- End wall of a truck's hydraulic oil tank; it also holds the low-level switch.
- Datum: middle of the wall's bottom edge, on the tank's floor.
- The tank's shell is an upturned U of 3 mm sheet, 460 wide and 360 high outside. This wall closes its open end.
- The floor plate runs on beyond the wall, and 12 beyond the shell on each side.
- Inside, the tank measures 454 × 700 in plan. Oil normally stands 300 deep.
- The switch must warn before 25 L are lost.
- It screws into a weld-on boss with a 48 neck and a 60 shoulder.
- Oil-tight under vibration; no pressure beyond the oil's own.
- 20 a year.

The oil presses with only 2.6 kPa at the floor. A 3 mm strip clamped across the 454 width would bend at 0.0026 × 454² / (2 × 3²) = 30 MPa. So 3 mm S235 matches the shell, and both edges melt alike in the weld.

The wall laps over the shell's end instead of fitting inside it. It stands 4 proud at the sides and top, which gives an outside fillet weld a ledge and forgives the folded shell's tolerance. The top corners are rounded to 10 to follow the folds.

The switch hole lies in the middle, 230 up. The oil then falls 70 before the warning: 70 × 454 × 700 is 22 L, inside the limit. At 48.3 the hole locates the boss's neck, and the shoulder covers the gap for its weld.

Laser cutting gives outline and hole in one go.

CAD program (FreeCAD, mm):

```python
"""Oil tank switch end."""

import FreeCAD as App
import Part
from FreeCAD import Vector

WELD_GAP = 0.3
TANK_W = 460
TANK_H = 360
TANK_T = 3
PORT_NECK_D = 48
LEVEL_AT = (0, 230)

hole = PORT_NECK_D + WELD_GAP
at = LEVEL_AT

half = TANK_W / 2 + 4
height = TANK_H + 4

plate = Part.makeBox(2 * half, height, TANK_T, Vector(-half, 0, 0))

# Round the two upright edges at the top corners
corners = [
    e for e in plate.Edges
    if abs(e.CenterOfMass.y - height) < 1e-6 and abs(e.CenterOfMass.z - TANK_T / 2) < 1e-6
]
plate = plate.makeFillet(10, corners)

result = plate.cut(Part.makeCylinder(hole / 2, TANK_T + 2, Vector(*at, -1)))
Part.show(result)
```
